We need the two tall corner uprights of a cleanroom magazine trolley, the ones that also carry the push handle. 400 a year.

Heights are from the upright's foot. A solid plug, 22.2 mm square and 50 long, goes into the foot and takes the castor. A base-frame sleeve, 25.95 mm square inside, slides over it from 2 to 52 mm, and an M6 screw goes sideways through sleeve, upright and plug at 42. Rails 19 mm square are welded on, centred at 162.5, 230.5, 474.5 and 542.5; on the weaker side the highest fore-and-aft rail is the one at 474.5. The handle bar is welded between the two uprights at 751. A dust cover needs an M6 thread in the outer face at 422.

People lean on the handle: 300 N forward, shared by both. The top gets a welded cap. Wiped with alcohol daily.

Plug and sleeve leave one standard section, a 25.4 mm square tube with a 1.4 mm wall: 22.6 mm inside for the plug. Stainless 304 bears the alcohol without paint that could chip, and it welds and polishes. The tube is sawn to 770 mm, which puts the cap about 10 mm above the handle bar.

The handle decides the strength. Each post takes 150 N, 267 mm above the top of the last fore-and-aft rail: 150 x 267 / 967 mm³ = 41 MPa, far below the yield of about 205 MPa.

A 1.4 mm wall holds no useful M6 thread, so a 9 mm hole at 422 mm takes a rivet nut. It is in the outer side face, where a forward push bends the tube least. The 6.6 mm cross hole at 42 mm is drilled after the plug is welded in, so that both line up.

The model, in CadQuery:

```python
"""Handle post."""

import cadquery as cq

CLEAR = {3: 3.4, 4: 4.5, 5: 5.5, 6: 6.6, 8: 9}
RIVET_NUT = 9
POST = 25.4
POST_WALL = 1.4
POST_R = 2.5
POST_Z = 330
HANDLE_Z = 1100
POST_SCREW_Z = 752  # a screw on the outer face of each post, for a dust cover
BOLT_Z = 372


def box_section(size, wall, radius, length):
    inner = size - 2 * wall
    bore = cq.Workplane("XY").rect(inner, inner).extrude(length).edges("|Z").fillet(radius - wall)
    return cq.Workplane("XY").rect(size, size).extrude(length).edges("|Z").fillet(radius).cut(bore)


def rings(spots, d, plane="XY"):
    """Circles for a pattern of holes."""
    return cq.Workplane(plane).pushPoints(spots).circle(d / 2)


HANDLE_POST_L = HANDLE_Z - POST_Z
length = HANDLE_POST_L

post = (
    box_section(POST, POST_WALL, POST_R, length)
    .cut(rings([(0, BOLT_Z - POST_Z)], CLEAR[6], "YZ").extrude(POST, both=True))
    .cut(rings([(0, POST_SCREW_Z - POST_Z)], RIVET_NUT, "YZ").extrude(POST))
)

result = post
```
